Three lines climb a scissor lift to its deck: two 13 mm hoses and an 8 mm cable, side by side at 14 mm pitch. They need holding to the arms at four places per machine, 240 a year.

The arms are hollow sections 120 mm high with 12 mm corner radii, and the lines run along their flat vertical faces, their centres 9 mm off the steel. An inner and an outer arm pass each other with 80 mm between their faces, and both carry lines on the facing sides, so stay within 35 mm of your face. The lines must be free to slide a little lengthwise as the scissor moves, and must not chafe. Rain and washing; no load but the hoses' own weight.

The lines want a loose loop that they can slide in. I bend a 30 mm wide strip of 2 mm S235 into a hat: 48 mm wide and 17 mm high inside, with a 22 mm foot at each side.

The three lines together span about 39 mm and stand 15.5 mm off the arm, so they have room to slide and none to cross over. Outside, the hat is 19 mm high. Two of them facing each other still leave 42 mm of the 80 between the arms.

Over its feet it measures 92 mm, which fits the 96 mm of flat face between the arm's rounded corners, so both feet lie flat for welding. The bends have a 2 mm inside radius, and between its two mouths the hoses lie on flat metal. At the mouths the strip's long edges, left square as the laser cuts them, would chafe the lines that slide over them. So both edges are ground to a 1 mm radius on the hoses' side before the strip is bent. The round runs on under the feet, where the weld can fill it.

Laser, hand grinder and press brake make it without a special tool. It is welded on before painting. The 17 mm gap is too low for the hoses' end nuts, so the hoses are threaded through first and get their fittings afterwards.

CAD program (CadQuery, mm):

```python
"""Hose saddle. Its feet stand on z = 0."""

import cadquery as cq

SKIN = 2
STRIP = (30, 3)
SADDLE = (48, 17)
MOUTH_ROUND = 1  # on the strip's long edges, toward the hoses

half, high = SADDLE[0] / 2, SADDLE[1]


def at_bend(edge):
    """True for the edges at the bends, false for those at the feet's ends."""
    return abs(edge.Center().x) < half + 2 * SKIN - 0.5


result = (
    cq.Workplane("XZ")
    .polyline(
        [
            (-half - 22, 0),
            (-half, 0),
            (-half, high),
            (half, high),
            (half, 0),
            (half + 22, 0),
            (half + 22, SKIN),
            (half + SKIN, SKIN),
            (half + SKIN, high + SKIN),
            (-half - SKIN, high + SKIN),
            (-half - SKIN, SKIN),
            (-half - 22, SKIN),
        ]
    )
    .close()
    .extrude(STRIP[0] / 2, both=True)
    # the bends: inside, then outside
    .edges("|Y and (not (<Z or >Z))")
    .filter(at_bend)
    .fillet(SKIN)
    .edges("|Y and (<Z or >Z)")
    .filter(at_bend)
    .fillet(2 * SKIN)
    # from under the roof it runs on round the bends to the feet's ends
    .edges("|X")
    .edges(">>Z[-2]")
    .fillet(MOUTH_ROUND)
)
```
